People will yank the charging cable with 200 N, at the vehicle connector and at the mains plug. In both, the 15.5 mm jacket lies in a half-round cradle of 13.8 mm bore, whose open face passes through the cable's axis. We need one piece, for both places, that closes this cradle and grips the jacket.

The cradle has two bosses level with its open face, 12.5 mm to either side of the axis. Each is at least 6 mm across and bored 2.45 mm for a 2.9 mm thread-forming screw with a 5.5 mm head.

The plug is the tighter fit: a 35 mm circle around the cable, and 5.5 mm from the bosses' centreline toward the cable entry. Expect -30 to 90 °C inside. It touches no live parts. It must undo with hand tools. Two go into each cable, so 60,000 a year.

The jacket has to be held against 200 N for years, warm, and still come free on the bench. So this is a screwed saddle, injection moulded in PA6-GF30: the glass limits creep under the steady squeeze. As it touches no live part, it needs no flame-retardant grade.

Its arch has the cradle's 13.8 mm bore, and its feet land on the bosses. The jacket is therefore closed by 15.5 - 13.8 = 1.7 mm whatever the screw torque. If the clamp alone took the pull, each screw would carry 200 / 2 = 100 N, or 100 / (2.9 x 3) = 11 MPa on the edge of its hole in the 3 mm foot.

The arch is 2.6 mm thick, which leaves about 0.7 mm beside the screw heads. The piece is 8 mm long at its feet, so it stays 1.5 mm short of the plug's cable entry. A plain core forms the arch, without undercuts.

CAD program (CadQuery, mm):

```python
"""Cable clamp."""

import math

import cadquery as cq

SLOPE = 0.01  # draft of moulded faces
CLAMP_D = 13.8
CLAMP_PITCH = 25
CLAMP_T = 3

outline = cq.Sketch().rect(8, 33).vertices().fillet(3)
drafted = (
    cq.Workplane("XY")
    .placeSketch(outline)
    .extrude(12, taper=math.degrees(math.atan(SLOPE)))
)

holes = (
    cq.Workplane("XY")
    .rarray(1, CLAMP_PITCH, 1, 2)
    .circle(1.6)
    .extrude(12)
)

clamp = (
    cq.Workplane("YZ")
    .circle(CLAMP_D / 2 + 2.6)
    .extrude(5, both=True)
    .union(cq.Workplane("YZ").rect(40, 2 * CLAMP_T).extrude(5, both=True))
    .cut(cq.Workplane("YZ").circle(CLAMP_D / 2).extrude(5, both=True))
    .intersect(drafted)
    .cut(holes)
)

result = clamp
```
